If a carrying wheel of a rail trolley breaks, this part must catch the trolley on the rail's lower flange. It mounts on the inner face of an upright steel cheek, by two M6 bolts one above the other, 38 mm apart. Measure from the point midway between them. The flange's top lies 14.8 mm below, its edge 70.6 mm inward from the cheek and the web's face 91.7 mm inward. The wheel, 60 mm across and 57 mm when its tyre is worn out, has its axle 22 mm along the rail, to the right as you face the cheek, and 15.2 mm above, with a 24 mm collar beside the cheek. Screw heads on the cheek's foot reach up to 28.6 mm below. In normal running nothing may touch the rail. The worst load is 800 N upward from the flange, shock included. It hangs in wet, dusty mine air; 120 are needed a year.

The load comes 70 mm or more from the cheek, so I want depth in the vertical direction. A strip of 6.35 mm S235, laser-cut and bent once, gives that: a pad 52 mm high lies on the cheek, and the finger stands on edge across the rail.

The finger tapers from 52 mm to 12 mm at its tip. The tip overlaps the flange by 14 mm, stays 7 mm off the web and rides 2.8 mm above the flange, or 1.3 mm when the tyres are worn out, so it is idle until a wheel fails. Where it is 20 mm deep, 21 mm from the tip, 800 N bends it by 16.8 N m, or about 39 MPa. The pad has more to bear: where the bend starts, 800 N at the tip, 81.5 mm from the pad's middle, twists it by 65 N m. In a section of 52 x 6.35 mm that is a shear stress of about 101 MPa, against 136 MPa at yield, so it holds, but with only a third in hand.

The finger's face is 37.6 mm from the axle along the rail, which leaves 7.6 mm to the wheel. The pad ends 13.5 mm from the axle's middle and so clears the collar. Its lower edge is 26 mm below the datum, above the screw heads. The bend has an inside radius of 8 mm, and the holes are drilled in a jig.

The part in FreeCAD (millimetres):

```python
"""Trailing hook."""

import FreeCAD as App
import Part
from FreeCAD import Vector

SIDES = (1, -1)
CLEAR = {3: 3.4, 4: 4.5, 5: 5.5, 6: 6.6, 8: 9, 10: 11, 12: 13}
ANGLE_T, ANGLE_R = 6.35, 8
CHEEK_X = 100
CHEEK_IN = CHEEK_X - ANGLE_T
HOOK_Z, HOOK_BOLT, HOOK_BACK, HOOK_FRONT, HOOK_HIGH = 602, (22, 19), 8.5, 44, 52
HOOK_FINGER = [(76, 576), (30, 590), (9, 590), (9, 602), (76, 628)]  # x from the rail's middle, z with the datum at 602; the tip is 2.8 above the rail's flange


def bent_strip(back, thickness, radius, high):
    """A bent strip, halfway up at z = 0: its back runs through these corners, and the metal lies to the left."""
    points = [Vector(x, y, -high / 2) for x, y in back]
    ways = [(b - a).normalize() for a, b in zip(points, points[1:])]
    lefts = [Vector(-w.y, w.x, 0) for w in ways]
    face = [p + (a + b) * (thickness / (1 + a.dot(b))) for p, a, b in zip(points, [lefts[0], *lefts], [*lefts, lefts[-1]])]
    section = Part.Face(Part.makePolygon([*points, *reversed(face), points[0]]))
    strip = section.extrude(Vector(0, 0, high))
    for k in range(1, len(points) - 1):
        hollow, crest = (face[k], points[k]) if ways[k - 1].cross(ways[k]).z > 0 else (points[k], face[k])
        for corner, r in ((hollow, radius), (crest, radius + thickness)):
            middle = corner + Vector(0, 0, high / 2)
            strip = strip.makeFillet(r, [e for e in strip.Edges if e.CenterOfMass.distanceToPoint(middle) < 1e-4])
    return strip


hand = 1

front = HOOK_FRONT - HOOK_BOLT[0]
hook = bent_strip([(0, -HOOK_BACK), (0, front), (-CHEEK_IN, front)], ANGLE_T, ANGLE_R, HOOK_HIGH)

outline = [(0, HOOK_HIGH / 2), *[(x - CHEEK_IN, z - HOOK_Z) for x, z in reversed(HOOK_FINGER)], (0, -HOOK_HIGH / 2)]
corners = [Vector(x, -HOOK_FRONT, z) for x, z in outline]
finger = Part.Face(Part.makePolygon(corners + [corners[0]])).extrude(Vector(0, 2 * HOOK_FRONT, 0))
hook = hook.common(finger).removeSplitter()

# the two corners at the back end of the bolted leg
ends = [e for e in hook.Edges if e.BoundBox.YMax < -HOOK_BACK + 0.01 and e.BoundBox.XLength > 1]
hook = hook.makeFillet(4, ends)

for s in SIDES:
    hook = hook.cut(Part.makeCylinder(CLEAR[6] / 2, ANGLE_T, Vector(0, 0, s * HOOK_BOLT[1]), Vector(-1, 0, 0)))

if hand < 0:
    hook = hook.mirror(Vector(0, 0, 0), Vector(0, 0, 1))

result = hook
Part.show(result)
```
